Three motor leads rise from a servo motor into the electronics box above it, past cast and milled edges. A guide has to protect them. Datum: the centre of an M3 thread in a flat seat; "behind" is along the motor, heights are above the seat, in mm.

- A wall stands 4.5 ahead of the thread.
- The motor body has a slot 13 wide that ends 18.5 behind. Under it, from 4.2 behind, the motor's round core and its resin come up to 0.85 high.
- The leads leave a resin block 10 wide, from 4.2 to 9.1 behind and up to 4.7 high. The guide goes over it.
- The leads already carry a plug, 11.5 × 5.2 in section, which must pass through.
- The box's floor lies from 5.8 to 7.8 high. Its opening is 15.7 × 13.1, centred 10.65 behind.
- The motor body reaches 88 °C; the leads carry up to 100 V in a surge.
- 10,000 a year.

The leads need an insulating edge that survives 88 °C, and the shape is a thin sleeve with a foot. I mould it in PA6-GF30, flame-retardant grade.

The sleeve is 15.3 × 12.7 mm outside with 1 mm walls. It has 0.15 mm a side in the motor's slot and 0.2 mm in the box's opening. Inside, it never gets smaller than about 13.1 × 10.5 mm. The plug passes with its 11.5 mm side along the motor, and the sleeve then drops over the 10 mm resin block. Its lower edge is drawn 0.9 mm above the seat, only 0.05 mm clear of the motor's core. A moulding's tolerance can use that up, and the sleeve would then land on the core before the foot sits flat. `GLAND_FOOT` must go up to 1.1, which leaves 0.25 mm.

It rises to 8.3 mm, 0.5 mm above the box's floor, so the leads never touch the cast edge. Walls draft by 0.6°.

The foot is 1.2 mm thick with a 3.2 mm hole for a single M3. It stops 0.1 mm short of the wall ahead. With the slot on both sides, the guide cannot turn as the screw is tightened.

CAD program (FreeCAD, mm):

```python
"""Lead gland. An open sleeve round the phase leads, from the housing into the drive box; its origin is under the screw."""

import math

import FreeCAD as App
import Part
from FreeCAD import Vector

FLANGE_T = 6.5
BOARD_HOLE = 3.2
NOTCH_W = 13
GLAND_SCREW_X = 11
GLAND_WALL = 1.2
GLAND_W = NOTCH_W - 0.3
GLAND_FRONT, GLAND_END, SLEEVE_T = 3, 18.3, 1  # behind the screw; 13 x 10.5 inside, which lets the phase plug through
GLAND_FOOT, GLAND_TOP = 0.9, 8.3  # above the seat
DRAFT = math.tan(math.radians(0.6))


def rectangle(x0, x1, w, z):
    y = w / 2
    return Part.makePolygon([Vector(x0, -y, z), Vector(x1, -y, z), Vector(x1, y, z), Vector(x0, y, z), Vector(x0, -y, z)])


def rounded_rectangle(x0, x1, w, r, z):
    y = w / 2
    k = r * (1 - math.sqrt(0.5))  # from the sharp corner to the middle of its arc, along x and y

    def line(a, b):
        return Part.LineSegment(Vector(*a, z), Vector(*b, z)).toShape()

    def arc(a, b, c):
        return Part.Arc(Vector(*a, z), Vector(*b, z), Vector(*c, z)).toShape()

    return Part.Wire([
        line((x0 + r, -y), (x1 - r, -y)),
        arc((x1 - r, -y), (x1 - k, -y + k), (x1, -y + r)),
        line((x1, -y + r), (x1, y - r)),
        arc((x1, y - r), (x1 - k, y - k), (x1 - r, y)),
        line((x1 - r, y), (x0 + r, y)),
        arc((x0 + r, y), (x0 + k, y - k), (x0, y - r)),
        line((x0, y - r), (x0, -y + r)),
        arc((x0, -y + r), (x0 + k, -y + k), (x0 + r, -y)),
    ])


def drafted_block(x0, x1, w, r, z0, z1):
    d = (z1 - z0) * DRAFT
    bottom = rounded_rectangle(x0, x1, w, r, z0)
    top = rounded_rectangle(x0 + d, x1 - d, w - 2 * d, r - d, z1)
    return Part.makeLoft([bottom, top], True, True)


def gland_outside():
    return drafted_block(GLAND_FRONT, GLAND_END, GLAND_W, 1.6, GLAND_FOOT, GLAND_TOP)


# screw flange; its hole widens upwards
d = GLAND_WALL * DRAFT
x0, x1 = FLANGE_T + 0.1 - GLAND_SCREW_X, GLAND_FRONT + 0.9
flange = Part.makeLoft([
    rectangle(x0, x1, GLAND_W, 0),
    rectangle(x0 + d, x1 - d, GLAND_W - 2 * d, GLAND_WALL),
], True, True)
flange = flange.cut(Part.makeCone(BOARD_HOLE / 2, BOARD_HOLE / 2 + d, GLAND_WALL))

inside = drafted_block(GLAND_FRONT + SLEEVE_T, GLAND_END - SLEEVE_T, GLAND_W - 2 * SLEEVE_T, 0.6, 0, GLAND_TOP)
gland = gland_outside().fuse(flange).removeSplitter().cut(inside).removeSplitter()

result = gland
Part.show(result)
```
